A gearbox output shaft is made in two ends joined by a steel pin, because a gear idles on the pin between them. This is the end away from the wheel. Distances are in mm from the gearbox's mid-plane.

- The pin is 2.5 in diameter and 24 ±0.1 long, centred on the mid-plane. The stub must grip it and fix its end at 12.
- The idling gear's 6.4 hub ends at 6.0. It carries a moulding mark at a radius of 2.6 that must not rub.
- The case wall runs from 8.0 to 9.4, with a 5.6 bore.
- Outside the case the shaft must match school spares: 5.4 diameter, 3.7 over two flats, ending at 18.5.
- The bearing takes 15 N at 200 rpm, greased.
- The shaft should float endwise by a few tenths only.

Yearly need: 40,000.

The stub is a bearing, a thrust face and a pin socket in one, so it is moulded in nylon, which runs well on the case's plastic with grease.

From the gear outward it starts with a nose 4 mm in diameter and 0.6 mm long. The nose touches the hub inside the moulding mark, with 0.15 mm of play. A 7 mm collar follows and ends at 7.85, 0.15 mm short of the case wall, so it limits the shaft's float. The journal is 5.4 mm in diameter up to 10.4, just past the wall, and there the flats begin.

The pin's bore is 2.45 mm, a 0.05 mm press, and grips 5.85 mm of its length. It stops at 12 against a 1.5 mm floor, so pushing the pin home sets the position. From the other end a 1.35 mm bore takes out the thick middle of the flatted part and leaves walls of about 1.2 mm under the flats and 2.0 mm at the round sides. The tip is chamfered 0.3 mm so that a wheel or disc slides on.

The model, in build123d:

```python
"""Inner stub."""

from build123d import *

CUT = Mode.SUBTRACT
BASE = (Align.CENTER, Align.CENTER, Align.MIN)
CASE_HALF = 9.4
SHAFT_D = 5.4
SHAFT_FLATS = 3.7
SHAFT_END = 18.5
SHAFT_BORE = 1.35
PIN_PRESS = 0.05
OUTPUT_PIN_D = 2.5
OUTPUT_PIN_L = 24
PIN_FLOOR = 1.5
NOSE_L = 0.6
STUB_NOSE_D = 4
SECOND_LEVELS = (-6, -1.2, 1, 4.85)  # hub end, wheel, pinion, top
OUTPUT_LEVELS = (5.15, 7.65, 7.85)  # wheel, collar
COLLAR_D, STUB_FACE = 7, 0.15 - SECOND_LEVELS[0]


def rod(d, z, at=((0, 0),), mode=Mode.ADD, top=None):
    """Upright cylinders between two heights; cones if top is another diameter."""
    with Locations(*[(x, y, z[0]) for x, y in at]):
        if top is None:
            Cylinder(d / 2, z[1] - z[0], align=BASE, mode=mode)
        else:
            Cone(d / 2, top / 2, z[1] - z[0], align=BASE, mode=mode)


def flatted(d, flats, z=0):
    """A circle with two flats."""
    with BuildSketch(Plane.XY.offset(z)) as shape:
        Circle(d / 2)
        Rectangle(d + 1, flats, mode=Mode.INTERSECT)
    return shape.sketch


def output_stub(start):
    """One end of the output shaft: a collar, a journal and two flats, pressed on the steel pin as far as the floor of its bore."""
    with BuildPart() as stub:
        rod(COLLAR_D, (start, OUTPUT_LEVELS[2]))
        rod(SHAFT_D, (OUTPUT_LEVELS[2], CASE_HALF + 1))
        extrude(flatted(SHAFT_D, SHAFT_FLATS, CASE_HALF + 1), amount=SHAFT_END - CASE_HALF - 1)
        chamfer(stub.edges().group_by(Axis.Z)[-1], 0.3)
        rod(OUTPUT_PIN_D - PIN_PRESS, (start, OUTPUT_PIN_L / 2), mode=CUT)
        rod(SHAFT_BORE - 0.1, (OUTPUT_PIN_L / 2 + PIN_FLOOR, SHAFT_END), mode=CUT, top=SHAFT_BORE)
    return stub.part


with BuildPart() as stub:
    rod(STUB_NOSE_D, (STUB_FACE, STUB_FACE + NOSE_L))
    rod(OUTPUT_PIN_D - PIN_PRESS, (STUB_FACE, STUB_FACE + NOSE_L), mode=CUT)
    add(output_stub(STUB_FACE + NOSE_L))

result = stub.part
```
